A 2.36 kg battery pack, 195 × 76 × 63 mm with 4 mm rounded lower edges, needs a support inside a drone's body, with its underside at height 0 and its length from x 240 to 435 mm aft of the nose. The support bears on a cross frame at x 295 to 297, passes through a 79 mm wide opening in another at x 327 to 329, and then ties together two upright side plates, 2 mm thick with inner faces 84 mm apart, which can be slotted at x 360 and 410. Under it hangs a 40 g fuse holder with two M3 fixings 68 mm apart across the body at x 455; everything must end before x 480, gusts bring 3.8 g (88 N from the pack), and 150 are made a year.

The shelf is flat and lightly loaded, so it is laser-cut from 2 mm phenolic laminate, which insulates beside the fuse and bonds well.

It is 64 mm wide where it passes the second frame, then widens to 83.8 mm, which leaves 0.1 mm for glue at each side plate. Two 20 mm tabs a side enter the plates' slots and end flush with their outer faces. They locate the plates while the glue sets.

An 82 × 52 mm window saves mass. The pack still rests on the strips beside it, about 12 mm from the side plates. Its centre, at x 337.5, lies between the first frame and the front pair of tabs, which take 88 N × 41.5 / 64 = 57 N. Each of the two then bears 28.5 N × 12 mm = 342 N·mm over a section modulus of 13.3 mm³, or 26 MPa. The laminate bears several times that.

Behind the pack the shelf runs on to x 470, with two 3.4 mm holes for the fuse holder.

The model, in OpenSCAD:

```openscad
// Battery shelf. Carries the pack and the fuse, and ties the side plates together. z = 0 is the shelf's underside, 2 mm below the pack's.

$fn = 96;

BOND = 0.1;
PLATE = 2;  // thickness of the shelf, the cross frames and the side plates
GEAR_FRAME_X = 296;
FRONT_BULKHEAD_X = 328;
TRAY_HALF = 32;
SHELF_END = 470;
KEEL_Y = 43;
SHELF_TABS_X = [360, 410];
FUSE_X = 455;
FUSE_SCREWS = 68;

// An opening in the sketch of a flat piece.
module window(x0, x1, y0, y1, r = 0) {
    offset(r = r) offset(delta = -r)
        translate([x0, y0]) square([x1 - x0, y1 - y0]);
}

module holes(d, spots) {
    for (p = spots) translate(p) circle(d = d);
}

x0 = GEAR_FRAME_X - PLATE / 2;
x1 = FRONT_BULKHEAD_X + PLATE / 2 + BOND;

module shelf() {
    linear_extrude(PLATE) difference() {
        union() {
            for (s = [[x0, 2 * TRAY_HALF], [x1, 2 * (KEEL_Y - BOND) - PLATE]])
                translate([s[0], -s[1] / 2]) square([SHELF_END - s[0], s[1]]);
            for (x = SHELF_TABS_X)
                translate([x, 0]) square([20, 2 * KEEL_Y + PLATE], center = true);
        }
        window(342, 424, -26, 26, 8);
        holes(3.4, [for (side = [1, -1]) [FUSE_X, side * FUSE_SCREWS / 2]]);
    }
}

shelf();
```
